- Shuts the box of a tractor's control board against dust and hosing, and comes off for service.
- Datum: the centre of the box's flat rim, which measures 206 × 162 mm outside.
- A soft foam cord, 3 mm wide, lies in a groove in the rim. The lid must press it down by 1 mm, until it lies on the rim. The foam pushes back with about 0.3 N per mm of length.
- Eight M3 threads in bosses 11 mm across, outside the rim: at (±56, ±84) and (±106, ±62) mm. The screws are 8 mm long, in inserts 5 mm deep.
- Nothing stands above the rim inside.
- Damp, vibration, −10 to 60 °C.
- 10 a year.

The rim is flat, so the lid can be flat too. What matters is that it stays straight between the screws, or the foam opens there.

The widest gap between screws is 124 mm. A 50 mm wide strip of 3 mm aluminium bends by about 0.12 mm there under 0.3 N/mm, small against the 1 mm squeeze. At 1 mm thick it would bend 27 times as much, and the seal would be lost. With 3 mm of lid, the 8 mm screws also fill their 5 mm inserts exactly.

I take 5052 aluminium, which needs no paint in the damp, and cut it by laser. The outline is 224 × 180 mm with 18 mm corners, 9 mm beyond the box all round, so it just covers the screw bosses. Eight 3.4 mm holes match the threads. There is no lip or step, and the lid fits either way up.

CAD program (FreeCAD, mm):

```python
"""Controller lid."""

import FreeCAD as App
import Part
from FreeCAD import Vector

SIDES = (-1, 1)  # left, right


def corners(x, y):
    return [(a * x, b * y) for a in SIDES for b in SIDES]


def bores(places, d, start, end):
    """Round holes square to the XY plane."""
    return [Part.makeCylinder(d / 2, end - start, Vector(x, y, start)) for x, y in places]


def rounded(x0, x1, y0, y1, radius, thick):
    """A flat piece with rounded corners."""
    box = Part.makeBox(x1 - x0, y1 - y0, thick, Vector(x0, y0, 0))
    upright = [e for e in box.Edges if abs(e.Length - thick) < 1e-6]
    return box.makeFillet(radius, upright)


def plate(blank, thick, *holes):
    """A flat piece with holes of (diameter, places)."""
    for d, places in holes:
        blank = blank.cut(bores(places, d, 0, thick))
    return blank


CLEAR = {3: 3.4, 4: 4.5, 6: 6.6, 8: 9, 10: 11, 12: 13.5, 16: 17.5, 20: 22}

BOX = (206, 162, 50)
BOX_LID_T = 3
BOX_SCREWS = corners(56, BOX[1] / 2 + 3) + corners(BOX[0] / 2 + 3, 62)


def box_blank(inset, thick):
    x, y = BOX[0] / 2 - inset, BOX[1] / 2 - inset
    return rounded(-x, x, -y, y, 9 - inset, thick)


result = plate(box_blank(-9, BOX_LID_T), BOX_LID_T, (CLEAR[3], BOX_SCREWS))
Part.show(result)
```
